Design the seat that carries one profile rail of a robot track on its welded bed.

- The bed's beam is a hollow section, 160 mm wide on top, with 12 mm corner radii and 8 mm walls. The rail's centre line runs 52 mm in from the beam's outer face.
- The rail is 34 mm wide. Its underside must lie 15 mm above the beam.
- The rail is held by M8 screws at 80 mm pitch, which reach 12 mm below its underside.
- The seat fills a 2,000 mm length between neighbours of the same height. The first screw is 40 mm from its end.
- A guide block presses with 23 kN, and with 72 kN when the robot stops hard. It can then also pull up with 59 kN.
- The rail must lie straight although the beam is as welded.
- Quantity: 240 a year.

An 8 mm tube wall is neither flat enough for a rail nor thick enough for its screws. A solid bar on top cures both. It is S235 flat bar, 20 thick, sawn to 2,000 and welded to the beam along both edges. Its top is milled to 15 mm only after the bed has been welded and stress-relieved, so the seat comes out true wherever the beam lies less than 5 mm low.

It is 60 wide, centred on the rail. That leaves 13 beside the rail on each side for the cutter. It also leaves 10 between the bar's outer edge and the start of the beam's corner radius, so the weld lies on flat steel.

Twenty-five M8 threads run down the middle at 80 pitch, the first 40 from the end, and go right through. The screws engage over 12 mm, one and a half diameters. If two of them take the 59 kN, the threads shear at about 110 MPa, below the 135 that S235 bears. The screws themselves then carry about 810 MPa, and class 8.8 yields at 640. The rail's screws must therefore be class 12.9, which yields at 1,080.

The model, in CadQuery:

```python
"""Middle rail pad, under the right rail.

x runs along the pad from its near end, and z up from the beam's top.
y = 0 is the frame's middle: the rail's centre line lies at y = -268, the beam's outer face at y = -320.
"""

import cadquery as cq

SIDES = (-1, 1)
LENGTH = 10000
OFFSET = 18  # rails, cover and carriage lie right of the frame's middle, since the rack takes the bed's left edge
RISER_TOP = 436
JOINT_T = 20
BED_START = 20
SLEEPER_T = 20
SHIM_T = 4
SLEEPER_Z = RISER_TOP + SHIM_T
BEAM_H = 80
BEAM_START = BED_START + JOINT_T
BEAM_Z = SLEEPER_Z + SLEEPER_T + BEAM_H / 2
BED_TOP = BEAM_Z + BEAM_H / 2
SEAT_Z = 555
RAIL_GAUGE = 500
RAIL_X = [OFFSET + s * RAIL_GAUGE / 2 for s in SIDES]
RAIL_START = BEAM_START
RAIL_PITCH = 80
PAD_SEAT = SEAT_Z - BED_TOP
PAD_ENDS = (RAIL_START, *range(1000, LENGTH, 2000), LENGTH - RAIL_START)
PAD_X = {-1: (-325, -205), 1: (238, 298)}


def pad_holes(side, k):
    """Screw holes of pad k: x along the pad from its near end, y to the left of the frame's middle."""
    start, end = PAD_ENDS[k : k + 2]
    return [(y - start, -RAIL_X[side > 0]) for y in range(start + RAIL_PITCH // 2, end, RAIL_PITCH)]


side = 1
k = 1

screws = pad_holes(side, k)
start, end = PAD_X[side]
pad = (
    cq.Workplane("XY", origin=(0, -end, 0))
    .box(PAD_ENDS[k + 1] - PAD_ENDS[k], end - start, PAD_SEAT, centered=False)
    .faces(">Z")
    .workplane(origin=(0, 0, 0))
    .pushPoints(screws)
    .hole(8)
)

result = pad
```
